The last piece of a robot arm, it gives tools a standard mounting and lets their signal lead out at the side. Its datum is the joint's end face, from which a 72 mm spigot enters by 10 mm, with six M3 radial threads at mid-depth and a 4 mm dowel standing 4 mm proud, centred 4 mm in and midway between two of the threads. The tool face lies 58 mm away to ISO 9409-1-50-4-M6, with a 31.5 mm centring recess, four M6 threads on a 50 mm circle and a 6 mm dowel hole. An M8 panel socket needs an 8 mm side hole 30 mm from the datum, and a light strip, 15 mm wide and 1.5 mm thick, wraps round the joint end flush with an 84 mm outside. The joint's torque peaks at 70 N m; 150 are made a year, for indoor use.

A cup shape answers both ends: an open mouth for the spigot and a thick floor for the tool. It is turned from 6061-T6, then drilled, tapped and reamed on the mill.

The floor is 16 mm thick. The M6 threads are 10 mm deep and their core holes 13 mm, with 1.5 mm more for the drill's point, so 1.5 mm stays closed behind them. With 70 N m tipping the tool, the most loaded screw sees 4 × 70 / (4 × 0.05) = 1.4 kN.

Between mouth and floor, a 66 mm cavity gives the leads room to bend, and leaves a 9 mm wall for the socket. A 3 mm hole feeds the light strip.

The strip lies in an 81 mm seat, where it also covers the six countersunk screws. A slot in the mouth takes the joint's dowel, so the tool's angle is kept when the joint is changed.

The model, in build123d:

```python
"""Tool flange."""

from functools import cache
from types import SimpleNamespace as Sizes
from build123d import *

PITCH = {2: 0.4, 2.5: 0.45, 3: 0.5, 4: 0.7, 5: 0.8, 6: 1, 8: 1.25, 10: 1.5}
CLEAR = {2: 2.4, 2.5: 2.9, 3: 3.4, 4: 4.5, 5: 5.5, 6: 6.6, 8: 9, 10: 11}
SUNK_HEAD = 2.24  # ISO 10642, times the thread
LEAD_IN = 0.4
BAND_T = 1.5
SMALL_COLLAR = Sizes(od=84, bore=72, depth=10, wall=6, m=3, length=10, n=6)
CLOCK = Sizes(d=4, length=10, out=4, z=4, slot=7, play=0.05)
FLANGE = Sizes(length=58, pilot=63, recess=31.5, bore=16, pcd=50, dowel=6, socket_z=-30)  # ISO 9409-1-50-4-M6
LIGHT = Sizes(w=15, lead=3, lead_z=-13, lead_angle=10)
DOWN = (Align.CENTER, Align.CENTER, Align.MAX)
FLIP = Rot(180, 0, 0)


def circle_of(pcd, n, z=0, start=None, under=False):
    """Places on a bolt circle, looking up or down."""
    first = 180 / n if start is None else start
    return [Rot(0, 0, first + k * 360 / n) * Pos(pcd / 2, 0, z) * (FLIP if under else Rot()) for k in range(n)]


def radial(c, d):
    """A collar's screws, on the diameter d, looking outward."""
    return [Rot(0, 0, (k + 0.5) * 360 / c.n) * Pos(d / 2, 0, -c.depth / 2) * Rot(0, 90, 0) for k in range(c.n)]


def screw_seats(c):
    return radial(c, c.od - 2 * BAND_T - 0.6)


def clock_at(d, z):
    """A clocking dowel's place on the diameter d, looking outward."""
    return Pos(d / 2, 0, z) * Rot(0, 90, 0)


def outline(points):
    """A face from corners (x, y), (x, y, chamfer) or (x, y, -radius)."""
    with BuildSketch() as face:
        Polygon(*[p[:2] for p in points], align=None)
        for x, y, size in (p for p in points if len(p) > 2 and p[2]):
            corner = face.vertices().sort_by_distance((x, y, 0))[0]
            chamfer(corner, size) if size > 0 else fillet(corner, -size)
    return face.sketch if face.sketch.face().normal_at().Z > 0 else Sketch([-face.sketch.face()])


def turned(profile, mode=Mode.ADD):
    revolve(Plane.XZ * outline(profile), Axis.Z, mode=mode)


def drilled(at, d, depth):
    with Locations(*at):
        Cylinder(d / 2, depth, align=DOWN, mode=Mode.SUBTRACT)


def tapped(at, m, depth):
    """A blind thread, with its core hole three pitches deeper."""
    drilled(at, m, depth)
    drilled(at, round(m - PITCH[m], 1), depth + 3 * PITCH[m])


def countersunk(at, m, depth):
    head = SUNK_HEAD * m / 2
    drilled(at, CLEAR[m], depth)
    with Locations(*[a * Pos(0, 0, 0.4) for a in at]):
        Cone(m / 2, head + 0.4, head + 0.4 - m / 2, align=DOWN, mode=Mode.SUBTRACT)


def clock_slot(c, at=Pos()):
    with Locations(at * Pos((c.bore + c.od) / 4, 0)):
        Box((c.od - c.bore) / 2 + 2, CLOCK.d + CLOCK.play, CLOCK.slot, align=DOWN, mode=Mode.SUBTRACT)


def collar_profile(c, top, width):
    """From the foot of the band's seat, which has that width, over the mouth to the floor of the bore."""
    seat = c.od / 2 - BAND_T
    return [(c.od / 2, top - width), (seat, top - width), (seat, top, 0.3), (c.bore / 2, top, LEAD_IN), (c.bore / 2, top - c.depth - 0.5)]


def tool_flange_profile():
    c, face = SMALL_COLLAR, -FLANGE.length
    return [(FLANGE.recess / 2, face, LEAD_IN), (FLANGE.pilot / 2, face, 0.5), (FLANGE.pilot / 2, face + 6), (c.od / 2, face + 6, 3), *collar_profile(c, 0, LIGHT.w),
            (c.bore / 2 - 3, -c.depth - 0.5), (c.bore / 2 - 3, face + 16), (FLANGE.bore / 2, face + 16), (FLANGE.bore / 2, face + 6), (FLANGE.recess / 2, face + 6)]


FLANGE_FACE = Pos(0, 0, -FLANGE.length) * FLIP
FLANGE_DOWEL = FLANGE_FACE * Pos(-FLANGE.pcd / 2, 0, 0)
FLANGE_SOCKET = Rot(0, 0, 180) * Pos(SMALL_COLLAR.od / 2, 0, FLANGE.socket_z) * Rot(0, 90, 0)
LIGHT_LEAD = Rot(0, 0, LIGHT.lead_angle) * clock_at(SMALL_COLLAR.od - 2 * BAND_T, LIGHT.lead_z)


@cache
def make_tool_flange():
    with BuildPart() as part:
        turned(tool_flange_profile())
        countersunk(screw_seats(SMALL_COLLAR), 3, 6)
        clock_slot(SMALL_COLLAR)
        tapped([FLANGE_FACE * s for s in circle_of(FLANGE.pcd, 4)], 6, 10)
        drilled([FLANGE_DOWEL], FLANGE.dowel, 8)
        drilled([FLANGE_SOCKET], 8, 11)  # M8 tool socket
        drilled([LIGHT_LEAD], LIGHT.lead, 9)
    return part.part


result = make_tool_flange()
```
